- Encloses the motor and gears that roll a robot's forearm, at the elbow, against metal dust and knocks.
- Datum: the elbow axis, y along it; the forearm points along -x, and z is up.
- Motor: 60 mm square, axis parallel to x at y -109, z 144, from x -212 to -102.
- Gear case: x -252 to -212, a band round radius 72 at (y 0, z 195) and radius 45 at the motor's axis.
- Ahead of x -252 a collar of Ø156 mm turns round (y 0, z 195).
- The elbow housing lies on the +y side, with a flat face at y -20, Ø222 mm round the elbow axis. Above that, behind the gear case, its faceted room reaches into the cover as far as y -78; it lies within x -212 to -70 and z 112 to 305. A web with its near side at y -16 joins the two; its front edge slopes from x -201 at z 119 to x -193 at z 80. A rounded cover over the elbow motor adjoins below and behind; it is fixed to the housing, and cables pass between both covers.
- Both covers come off together, toward -y.
- 40 a year; no load but handling.

The cover has to wrap a slanted gear case, a motor and a cable way, and still slide off sideways. That gives cut-outs no simple mould could release, so it is sintered from PA12, filled and painted.

Flat facets with 3 mm walls enclose motor and gears. The side toward the housing stays open. The edges clear the housing and the gear case by at least 1.5 mm, save for some 25 mm of the rim beside the rounded cover, which rests on the housing's face at y -20. Past the motor's axis the cut for the case runs straight on toward the housing, so that the case's lobe doesn't catch when the cover is drawn off. But the case's underside rises toward the housing and the cut doesn't: the gap below it grows from 2 mm at the motor's axis to 20 mm at the rim. From y -81 on the cut breaks through the cover's floor, and from y -57 on it is open to the front, so metal dust gets in. The cover can't close this gap itself, since the lobe reaches down to z 99 and must pass. So the gear case's designer is asked for a wedge of closed-cell foam, 40 x 61 mm and 5 to 18 mm thick, glued under the case from y -81 to -20. Its lower face must lie level at z 99, 1.7 mm above the cut, so that the cover still slides past. Dust also gets in just behind the case, where the housing's web ends short of the cover's front: the rim is open there from z 80 to 120, up to 14 mm wide. The housing's designer is asked for a second piece of foam, 20 mm thick, glued to the web's near side. It must fill that corner up to the wedge and to within 1.5 mm of the cover's rim, with its edges parallel to y, so that it doesn't catch the cover either. The model still lacks both pieces of foam. Until they are glued to the arm, the cover doesn't keep metal dust out, and it must not be used without them. Round the turning collar the cut is Ø162 mm, which leaves 3 mm.

There are no screw bosses. The cover is bonded to the rounded one beside it, with an opening between them for the cables, and that one carries both. Printing them apart keeps each piece small.

CAD program (CadQuery, mm):

```python
"""Roll cover."""

import math
import cadquery as cq

ELBOW_OFFSET = 195
J3_MOTOR_Y = -20
ELBOW_FRONT_X = -212
J4_CASE_X = -252
J4_MODULE = 1.5
J4_TEETH = (30, 44, 42)
J4_SLANT = 205
J4_IDLER_R = J4_MODULE * (J4_TEETH[1] + J4_TEETH[2]) / 2
J4_MOTOR_R = J4_IDLER_R + J4_MODULE * (J4_TEETH[0] + J4_TEETH[1]) / 2
J4_CASE_R = 72
J4_LOBE_R = 45
COLLAR_R = 78


def shifted(outline, by):
    """The corners of an anticlockwise outline whose edges have moved outward."""
    lines = []
    for a, b in zip(outline, [*outline[1:], outline[0]]):
        nu, nv = (b[1] - a[1]) / math.dist(a, b), (a[0] - b[0]) / math.dist(a, b)
        lines.append((nu, nv, nu * a[0] + nv * a[1] + by))
    return [((c * e - b * f) / (a * e - b * d), (a * f - c * d) / (a * e - b * d)) for (a, b, c), (d, e, f) in zip([lines[-1], *lines], lines)]


def hull(points):
    """The convex solid round whole-numbered points."""
    points = [cq.Vector(*p) for p in points]
    sides = {}
    for i, a in enumerate(points):
        for j, b in enumerate(points[i + 1:], i + 1):
            for c in points[j + 1:]:
                normal = (b - a).cross(c - a)
                heights = [normal.dot(p - a) for p in points]
                if (min(heights) < 0) != (max(heights) > 0):  # all points lie on one side
                    sides[tuple(k for k, h in enumerate(heights) if h == 0)] = normal
    faces = []
    for corners, normal in sides.items():
        corners = [points[k] for k in corners]
        plane = cq.Plane(sum(corners, cq.Vector()) * (1 / len(corners)), normal=normal)

        def angle(p):
            local = plane.toLocalCoords(p)
            return math.atan2(local.y, local.x)

        faces.append(cq.Face.makeFromWires(cq.Wire.makePolygon(sorted(corners, key=angle), close=True)))
    return cq.Workplane(obj=cq.Solid.makeSolid(cq.Shell.makeShell(faces)))


ELBOW_FACETS = {0: [(-217.5, 119), (-217.5, 278), (-184, 305), (-90, 298), (-70, 215), (-96, 112)],
                44: [(-216, 128), (-216, 268), (-182, 302), (-100, 292), (-76, 212), (-100, 126)],
                78: [(-214.5, 172), (-214.5, 220), (-178, 246), (-136, 242), (-92, 196), (-108, 168)]}

NACELLE = [(-257, -131, 204), (-229, -206, 158), (-218, -235, 94), (-105, -200, 88), (-134, -148, 185), (-82, -159, 118), (-276, -130, 139), (-171, -172, 18), (-128, -190, 30),
           (-257, -110, 92), (-257, -60, 105), (-257, -60, 200), (-85, -100, 170), (-74, -165, 32)] + [(x, J3_MOTOR_Y, z) for x, z in ((-215, 215), (-150, 238), (-100, 195), (-64, 110), (-60, 30), (-130, 30), (-215, 90))]


def nacelle(inset):
    """The faceted part of the elbow cover, over the J4 motor and its gears; it stays open toward the housing."""
    body = hull(NACELLE)
    for face in body.faces("not >Y").vals() if inset else []:
        normal = face.normalAt()
        plane = cq.Plane(face.Center() - normal * inset, normal=normal)
        body = body.cut(cq.Workplane(plane).rect(1000, 1000).extrude(500))
    return body


def bulb(inset):
    """The round part of the elbow cover, over the J3 motor: rows of (y, x from, x to, half height, corner radius)."""
    rows = [(J3_MOTOR_Y + inset, -106, 100, 70, 52), (-80, -112, 106, 72, 54), (-140, -116, 108, 72, 56), (-195, -112, 94, 68, 54), (-232 + inset, -94, 66, 54, 44), (-250 + inset, -62, 30, 28, 22)]
    sections = []
    for y, x0, x1, z, r in rows:
        face = cq.Face.makePlane(2 * (z - inset), x1 - x0 - 2 * inset)
        face = face.fillet2D(r - inset, face.Vertices())
        plane = cq.Plane(((x0 + x1) / 2, y, 0), (1, 0, 0), (0, -1, 0))
        sections.append(face.moved(plane.location).outerWire())
    return cq.Workplane(obj=cq.Solid.makeLoft(sections))


def j4_case(x, depth, grow):
    """The J4 gear case: a band round the collar and the motor lobe."""
    slant = math.radians(J4_SLANT)
    plane = cq.Plane((x, 0, ELBOW_OFFSET), (0, math.cos(slant), math.sin(slant)), (1, 0, 0))
    r0, r1 = J4_CASE_R + grow, J4_LOBE_R + grow
    c = (r0 - r1) / J4_MOTOR_R
    s = math.sqrt(1 - c * c)
    return (
        cq.Workplane(plane)
        .moveTo(r0 * c, -r0 * s)
        .lineTo(J4_MOTOR_R + r1 * c, -r1 * s)
        .threePointArc((J4_MOTOR_R + r1, 0), (J4_MOTOR_R + r1 * c, r1 * s))
        .lineTo(r0 * c, r0 * s)
        .threePointArc((-r0, 0), (r0 * c, -r0 * s))
        .close()
        .extrude(depth)
    )


wall, gap = 3, 1.5

facets = cq.Solid.makeLoft(
    [cq.Wire.makePolygon([cq.Vector(x, -y - gap, z) for x, z in shifted(rim[::-1], gap)], close=True)
     for y, rim in ELBOW_FACETS.items()],
    True,
)

case_x = J4_CASE_X - gap
case_depth = ELBOW_FRONT_X + gap - case_x
collar = cq.Workplane("YZ", origin=(-300, 0, ELBOW_OFFSET)).circle(COLLAR_R + 3).extrude(J4_CASE_X + 300)

# lets the case's lobe pass when the cover is drawn off
lobe_y = J4_MOTOR_R * math.cos(math.radians(J4_SLANT))
lobe_z = ELBOW_OFFSET + J4_MOTOR_R * math.sin(math.radians(J4_SLANT)) - J4_LOBE_R - gap - 0.5
passage = cq.Workplane("XY").box(case_depth, -lobe_y, 280 - lobe_z, centered=False).translate((case_x, lobe_y, lobe_z))

result = (
    nacelle(0)
    .cut(nacelle(wall))
    .cut(bulb(wall))
    .cut(cq.Workplane(obj=facets))
    .cut(j4_case(case_x, case_depth, gap))
    .cut(collar)
    .cut(passage)
)
```
